Four panel meters and a lamp sit above the low-voltage doors of a kiosk, on a cross strip that stands on a steel header and is lowered in from above between two roof rails 1980 mm apart. Measured from the kiosk's middle and the header's top, the meters are centred 818, 668, 518 and 368 mm to the left and 78 mm up, and each snaps into a 76 mm square cut-out behind an 80 mm bezel. The lamp, 180 × 90 mm, is carried on the strip's back, 100 mm to the right at the same height, by two M6 studs that are welded on later, 104 mm to either side of its middle; the header has holes for M6 flange bolts, whose heads are 14.2 mm across, 930 and 100 mm to the left and 730 mm to the right, all 20 mm behind the strip's face. It sits behind closed outer doors, and 200 are needed a year.

The way in sets the length: 1970 mm passes between the roof rails with 5 mm to spare at each end.

The strip is a channel of 2.28 mm S235, laser-cut and bent, with a face 147 mm high and two flanges 30 mm deep. The flanges keep the long face straight when a meter is pushed in. The lower one is also the foot: at 20 mm behind the face, a 14.2 mm bolt head lies wholly on flat metal, clear of both the bend and the edge. It has three 6.6 mm holes over those in the header.

The four cut-outs are 76 mm square, so each bezel covers the cut edge by 2 mm all round. Below them 40 mm of face is left, and above them 31 mm.

Behind the lamp the face stays whole. There is 142 mm between the flanges, enough for its 90 mm body.

The model, in OpenSCAD:

```openscad
// Instrument strip, with z up and y backward from its face. The origin is the middle of the face,
// 73.5 mm above the header's top; HEADER_Z, STRIP_Z and METER_Z are heights above the kiosk's underside.

$fn = 96;
eps = 0.01;

SKIN = 2.28;
HOLE_M6 = 6.6;
PANEL_T = 30;
HEADER_Z = 1888;
STRIP_Z = 2035;
STRIP_W = 1970;
STRIP_BOLTS = [-930, -100, 730];
STRIP_BOLT_IN = 20;
METER_CUTOUT = 76;
METER_Z = 1966;
METER_FIRST = -818;
METER_PITCH = 150;
METER_X = [for (k = [0 : 3]) METER_FIRST + METER_PITCH * k];

high = STRIP_Z - HEADER_Z;
u = METER_CUTOUT / 2;
z = METER_Z - HEADER_Z - high / 2;

// A rectangle from the second axis, with its two corners there rounded.
module round_backed(deep, wide, r) {
    hull() {
        for (s = [-1, 1])
            translate([r, s * (wide / 2 - r)])
                circle(r);
        translate([r, -wide / 2])
            square([deep - r, wide]);
    }
}

// The section of a folded channel whose face lies on the second axis.
module trough(wide, deep, t) {
    difference() {
        round_backed(deep, wide, 2 * t);
        translate([t, 0])
            round_backed(deep - t + eps, wide - 2 * t, t);
    }
}

module level_strip(high, long) {
    rotate([90, 0, 90])
        linear_extrude(long, center = true)
            trough(high, PANEL_T, SKIN);
}

difference() {
    level_strip(high, STRIP_W);

    for (x = STRIP_BOLTS)
        translate([x, STRIP_BOLT_IN, -high / 2 - eps])
            cylinder(d = HOLE_M6, h = SKIN + 2 * eps);

    for (x = METER_X)
        translate([x - u, -eps, z - u])
            cube([METER_CUTOUT, SKIN + 2 * eps, METER_CUTOUT]);
}
```
